Please design the middle frame of a closed IP65 servo motor, 3,000 a year. It joins two end shields, grips the stator and sheds some 110 W without a fan. Datum: shaft axis and front end; the rear end is at 138 mm.

- Stator: 128.2 mm diameter cold, 60 mm long, front end at 47 mm, fitted from the rear. Hold 19 N m at 100 °C.
- Shield spigots: 125.96 mm front, 127.96 mm rear, each 6 mm long with an O-ring.
- Each end: four M6 screws on a 168 mm circle at 45°, reaching in up to 15.4 mm.
- On top, 71 mm above the axis: a terminal box on a 64 mm square gasket centred at 105.5 mm. Its M4 screws stand ±15 mm along, ±24 mm across, and reach in 5.9 mm. An M4 earth screw is 22 mm to one side of the centre. A lead bush, 17.8 mm with a 20.8 × 1 mm rim, is at 121 mm.

Stay within 74 mm of the axis on the flat sides; mounting screws pass there.

The section is the same from end to end apart from the bore and a few holes, so I extrude it in 6063-T6 and saw it to 138 mm. A 140 mm tube leaves 6 mm of wall round the stator. Six ribs on each side, 2.4 mm thick and in two groups of three at 11 mm pitch, add cooling surface out to 71 mm.

The 128 mm bore is 0.2 mm under the stator. At 150 °C it grows 0.38 mm and the stator drops in; at 100 °C about 0.08 mm of grip remains. The front bore is 126 mm, which leaves a 1 mm shoulder at 47 mm for the stator to stop on.

Four corner lugs carry extruded 5 mm holes, tapped M6 for 18 mm at each end. Top and bottom are flat pads 66 mm wide. At the box screws the pad is 11.7 mm thick, so the 7.2 mm threads stay blind. The lead hole is 18 mm with a 21 × 1 mm recess for the bush's rim, and the earth screw gets a bright spot face.

The part in CadQuery (millimetres):

```python
"""Housing. z = 0 is the front end, the rear end is at z = -138, and +y is up.
A name that ends in _AT is a depth behind the motor's mounting face, which lies 25 mm ahead of the front end."""

from math import cos, radians, sin, tan
import cadquery as cq

FRAME_W = 142
FLANGE_D, FLANGE_T = 186, 11
NECK_L = 14
HOUSING_L = 138
HOUSING_AT = FLANGE_T + NECK_L
LEAD_IN = 0.5
CORNER_PCD = 168
CORNER_THREAD = 18
PITCH = {2.5: 0.45, 3: 0.5, 4: 0.7, 5: 0.8, 6: 1}
THREAD_RUNOUT = 2  # pitches that a blind hole is drilled past its thread
TUBE_D = 140
RIB_T, RIB_FIRST, RIB_PITCH = 2.4, 22.5, 11
RIBS = [RIB_FIRST + k * RIB_PITCH for k in range(3)]
PAD_W = 66
LUG_EDGE, LUG_ROOT, LUG_EASE = 58, 53.5, 0.7
STATOR_BORE, FRONT_BORE = 128, 126
LEAD_HOLE_D, LEAD_HOLE_AT = 18, 146
BUSH_RIM_D = 21
BUSH_RIM_T = 1
PAD_THREAD = 7.2
EARTH_FACE_D = 10
EARTH_FACE = 0.3
EARTH_THREAD = 7.5
STACK_AT = 72
BOX_AT = 130.5
BOX_SCREWS = [(x, y) for x in (-15, 15) for y in (-24, 24)]  # alike when the box is turned half round
FRAME_EARTH_XY = (0, -22)


def polar(r, angle):
    return r * cos(radians(angle)), r * sin(radians(angle))


def ring_of(pcd, count, first=0):
    return [polar(pcd / 2, first + 360 * k / count) for k in range(count)]


def section(points):
    """Half section of a round piece, from (diameter, z) points."""
    return cq.Workplane("XZ").polyline([(d / 2, z) for d, z in points]).close()


def drill_depth(d, thread):
    return thread + THREAD_RUNOUT * PITCH[d]


def blind_thread(d, thread):
    """A tapped hole below z = 0, with the tap drill's run-out and point."""
    core, depth = d - PITCH[d], drill_depth(d, thread)
    return section([
        (0, 0), (d, 0), (d, -thread), (core, -thread), (core, -depth),
        (0, -depth - core / 2 / tan(radians(70))),
    ]).revolve(360, (0, 0, 0), (0, 1, 0))


def earth_point():
    """A bright spot face with its thread, below z = 0."""
    return (
        cq.Workplane("XY", origin=(0, 0, -EARTH_FACE))
        .circle(EARTH_FACE_D / 2)
        .extrude(2 * EARTH_FACE)
        .union(blind_thread(4, EARTH_THREAD).translate((0, 0, -EARTH_FACE)))
    )


CORNER_HOLES = ring_of(CORNER_PCD, 4, 45)


def corner_lug():
    half, root = FRAME_W / 2, RIBS[-1] + RIB_T / 2

    def at_edge(e):
        c = e.Center()
        return abs(min(c.x, c.y) - LUG_EDGE) < 0.1

    def at_rim(e):
        c = e.Center()
        return abs(c.x ** 2 + c.y ** 2 - FLANGE_D ** 2 / 4) < 0.1

    return (
        cq.Workplane("XY")
        .polyline([(LUG_ROOT, root), (half, LUG_EDGE), (half, half), (LUG_EDGE, half), (root, LUG_ROOT), (root, root)])
        .close()
        .extrude(-HOUSING_L)
        .intersect(cq.Workplane("XY").circle(FLANGE_D / 2).extrude(-HOUSING_L))
        .edges("|Z").filter(at_edge).fillet(LUG_EASE)
        .edges("|Z").filter(at_rim).fillet(2 * LUG_EASE)
    )


def housing_outline():
    """The extruded section: a tube with ribs, a pad above and below, and four corner lugs."""
    half = FRAME_W / 2

    def in_root(e):
        c = e.Center()
        return max(abs(c.x), abs(c.y)) < half - 2

    def on_pad(e):
        c = e.Center()
        return abs(c.y) > half - 0.1 and abs(c.x) < RIBS[1]

    side_ribs = (
        cq.Workplane("XY")
        .pushPoints([(0, side * y) for y in RIBS for side in (-1, 1)])
        .rect(FRAME_W, RIB_T)
        .extrude(-HOUSING_L)
        .edges("|Z").fillet(0.8)
    )
    upright_ribs = (
        cq.Workplane("XY")
        .pushPoints([(side * RIBS[-1], 0) for side in (-1, 1)])
        .rect(RIB_T, FRAME_W)
        .extrude(-HOUSING_L)
        .edges("|Z").fillet(0.8)
    )
    body = (
        cq.Workplane("XY")
        .circle(TUBE_D / 2)
        .extrude(-HOUSING_L)
        .union(cq.Workplane("XY").rect(PAD_W, FRAME_W).extrude(-HOUSING_L))
        .union(side_ribs)
        .union(upright_ribs)
    )
    lug = corner_lug()
    for k in range(4):
        body = body.union(lug.rotate((0, 0, 0), (0, 0, 1), 90 * k))
    return (
        body
        .edges("|Z").filter(in_root).fillet(1.5)
        .edges("|Z").filter(on_pad).fillet(0.8)
        .cut(cq.Workplane("XY").pushPoints(CORNER_HOLES).circle((6 - PITCH[6]) / 2).extrude(-HOUSING_L))
    )


def housing_bore():
    step = HOUSING_AT - STACK_AT
    return [(STATOR_BORE + 2 * LEAD_IN, -HOUSING_L), (STATOR_BORE, -HOUSING_L + 2 * LEAD_IN), (STATOR_BORE, step),
            (FRONT_BORE, step), (FRONT_BORE, -2 * LEAD_IN), (FRONT_BORE + 2 * LEAD_IN, 0)]


housing = housing_outline().cut(
    section([(0, -HOUSING_L), *housing_bore(), (0, 0)]).revolve(360, (0, 0, 0), (0, 1, 0))
)
for z in (0, CORNER_THREAD - HOUSING_L):
    housing = housing.cut(
        cq.Workplane("XY", origin=(0, 0, z)).pushPoints(CORNER_HOLES).circle(6 / 2).extrude(-CORNER_THREAD)
    )

# the pad under the terminal box: local x runs along the housing's z, local y along its x
pad = cq.Workplane("ZX", origin=(0, FRAME_W / 2, HOUSING_AT - BOX_AT))
box_thread = blind_thread(4, PAD_THREAD).val()
frame_earth = earth_point().val()
housing = (
    housing.copyWorkplane(pad)
    .pushPoints([(BOX_AT - LEAD_HOLE_AT, 0)])
    .cboreHole(LEAD_HOLE_D, BUSH_RIM_D, BUSH_RIM_T, 12)
)
housing = (
    housing.copyWorkplane(pad)
    .pushPoints(BOX_SCREWS)
    .cutEach(lambda loc: box_thread.moved(loc), True)
)
housing = (
    housing.copyWorkplane(pad)
    .pushPoints([FRAME_EARTH_XY])
    .cutEach(lambda loc: frame_earth.moved(loc), True)
)

result = housing
```
